The stem joins an air piston to a valve. Distances run from the piston's underside with the valve shut.

- Piston, above: M24 x 2 thread from 5 to 40 mm up, with a 24.5 mm clear bore below it. An O-ring lies in a 29 mm recess in the underside and must be squeezed. Only 1 mm is free above the piston's hub.
- Bush, 5 to 35 mm down: 40 mm bore, shaft to f7. An O-ring seals the stem 40 to 45 mm down.
- Split coupling, 251 to 326 mm down: M24 x 2. The valve's own stem fills it up to 292 mm.

It travels 80 mm up and 4 mm down, and is fitted from above through bush and seal. Thrust reverses at 42 kN in normal duty and reaches 70 kN at times. The piston must stay seated at 41 kN of lift. The piston can be held by its hub, but nothing may grip the running surface. Weather outside. 300 a year.

Reversing thrust and a sliding seal call for a hard, strong bar: 420 stainless, quenched and tempered, turned, ground to 39.92 mm and hard chromed up to f7.

The flat shoulder under the piston closes the O-ring's recess and takes the downward thrust. To keep the piston seated I need 200 N m, which gives 200 / (0.2 x 0.024) = 41.7 kN, only just enough. A 12 mm hexagon socket in the top end takes the key, so the ground surface is never gripped. The top stops 1 mm below the hub's face.

At the lower thread the weak point is the run-out. A 21 mm neck with a full 2.5 mm radius replaces a sharp groove. It sees 42,000 / 346 = 121 MPa on average in normal duty.

Above it, a cone opens from 28 mm to full diameter over 10 mm and blends in with a 10 mm radius, so the stem enters its seal without cutting it. The stem is 325 mm long and ends 6 mm short of the valve's.

The model, in CadQuery:

```python
"""Stem. With its lower end on z = 0."""

import math
import cadquery as cq

YOKE_H = 410
BOTTOM_RIM = 15
TOP_RIM = 18
TOP_T = 29
TUBE_L = 143
EDGE = 0.3  # broken edges
STROKE = 80  # rated; the room left under the piston lets the whole thrust load the valve's seat
PISTON_T = 35
HUB_H = 5
STEM_D, STEM_PLAY = 40, 0.08  # as ground; its chrome brings it to f7, the fit of its bush
STEM_THREAD = 24
STEM_CONE_Z, STEM_CONE_L, STEM_CONE_D, STEM_BLEND_R = 199, 10, 28, 10
STEM_END_Z = 156  # the clamp's lower half is left for the valve's stem
NECK_D, NECK_R = 21, 2.5  # a full-radius thread relief, since the thrust reverses
THREAD_CHAMFER = 1.5
STEM_ROOT_R = 1
SOCKET_AF, SOCKET_DEPTH, SOCKET_DRILL, SOCKET_DRILL_DEPTH = 12, 12, 12.2, 18  # for a hexagon key in the stem's upper end
TUBE_Z = YOKE_H + BOTTOM_RIM
TOP_Z = TUBE_Z + TUBE_L + TOP_RIM
PISTON_Z = TOP_Z - TOP_T - STROKE - PISTON_T
PISTON_H = PISTON_T + HUB_H
STEM_TOP_Z = PISTON_Z + PISTON_H - 1
NECK_L = NECK_R + math.sqrt(NECK_R ** 2 - (NECK_R - (STEM_THREAD - NECK_D) / 2) ** 2)

cone, shoulder, top = STEM_CONE_Z - STEM_END_Z, PISTON_Z - STEM_END_Z, STEM_TOP_Z - STEM_END_Z
r, thread, neck, c = (STEM_D - STEM_PLAY) / 2, STEM_THREAD / 2, NECK_D / 2, THREAD_CHAMFER

# the blend between cone and shank starts and ends this far from their corner
slope = math.atan2(r - STEM_CONE_D / 2, STEM_CONE_L)
blend = STEM_BLEND_R * math.tan(slope / 2)
cone_top = cone + STEM_CONE_L

stem = (
    cq.Workplane("XZ")
    .lineTo(thread - c, 0)
    .lineTo(thread, c)
    .lineTo(thread, cone - NECK_L)
    .threePointArc((neck, cone - NECK_R), (neck + NECK_R, cone))
    .lineTo(STEM_CONE_D / 2, cone)
    .lineTo(r - blend * math.sin(slope), cone_top - blend * math.cos(slope))
    .tangentArcPoint((r, cone_top + blend), relative=False)
    .lineTo(r, shoulder - EDGE)
    .lineTo(r - EDGE, shoulder)
    .lineTo(thread + STEM_ROOT_R, shoulder)
    .tangentArcPoint((thread, shoulder + STEM_ROOT_R), relative=False)
    .lineTo(thread, top - c)
    .lineTo(thread - c, top)
    .lineTo(0, top)
    .close()
    .revolve(360, (0, 0, 0), (0, 1, 0))
)
stem = stem.cut(
    cq.Workplane("XY", origin=(0, 0, top)).circle(SOCKET_DRILL / 2).extrude(-SOCKET_DRILL_DEPTH)
)
stem = stem.cut(
    cq.Workplane("XY", origin=(0, 0, top))
    .polygon(6, SOCKET_AF / math.cos(math.pi / 6))
    .extrude(-SOCKET_DEPTH)
)

result = stem
```
